The pilot of a show drone stands behind it, so its status lamp, a 24 x 21 x 7 mm box of 12 g, must be held at the tail facing 45° down and aft, turned 45° on its own axis so that its set-up port can be reached. The only place to fix it is a vertical plastic face, flat for 10 mm of height and about 36 mm of width; below the flat, the edge curves away forward with a 5 mm radius, and the lamp mustn't touch it. One is needed a year, and no holes may be made in the face.

A 12 g lamp on a face that can't be drilled calls for adhesive and a light block. Foam is enough: at three times its weight the lamp pulls with 0.35 N on 200 mm² of glued face. The wedge has one outline throughout, so it is cut straight through 20 mm thick foam.

Its back is 10 mm high and uses the whole flat. Its underside is 4 mm deep and its top 14 mm, so the face between them slopes at 45° and points down and aft. The 4 mm at the bottom matters: the turned lamp overhangs the slope, and this holds its back 1.4 mm clear of the rounded edge. With the slope starting at the face itself, the lamp would run into that edge.

The sloping face is about 13 x 20 mm, smaller than the lamp but ample for the adhesive. The thin upper tip is rounded 0.5 mm, which takes 0.7 mm off the reach of the 14 mm top.

The part in build123d (millimetres):

```python
"""Lamp wedge, drawn on its side: X points aft from the glued face, Y up from the bottom of the flat, Z across."""

import math
from functools import cache
from build123d import *

FRAME_T = 18
UNDER_R = 5
TOP_R = 3
LAMP_TILT = 45
WEDGE_W, WEDGE_H, WEDGE_FOOT = 20, FRAME_T - UNDER_R - TOP_R, 4
WEDGE_RUN = WEDGE_H * math.tan(math.radians(LAMP_TILT))


@cache
def make_lamp_wedge():
    with BuildPart() as wedge:
        with BuildSketch() as side:
            Polygon((0, 0), (WEDGE_FOOT, 0), (WEDGE_FOOT + WEDGE_RUN, WEDGE_H), (0, WEDGE_H), align=None)
            fillet(side.vertices().sort_by(Axis.X)[-1], 0.5)
        extrude(amount=WEDGE_W)
    return wedge.part


result = make_lamp_wedge()
```
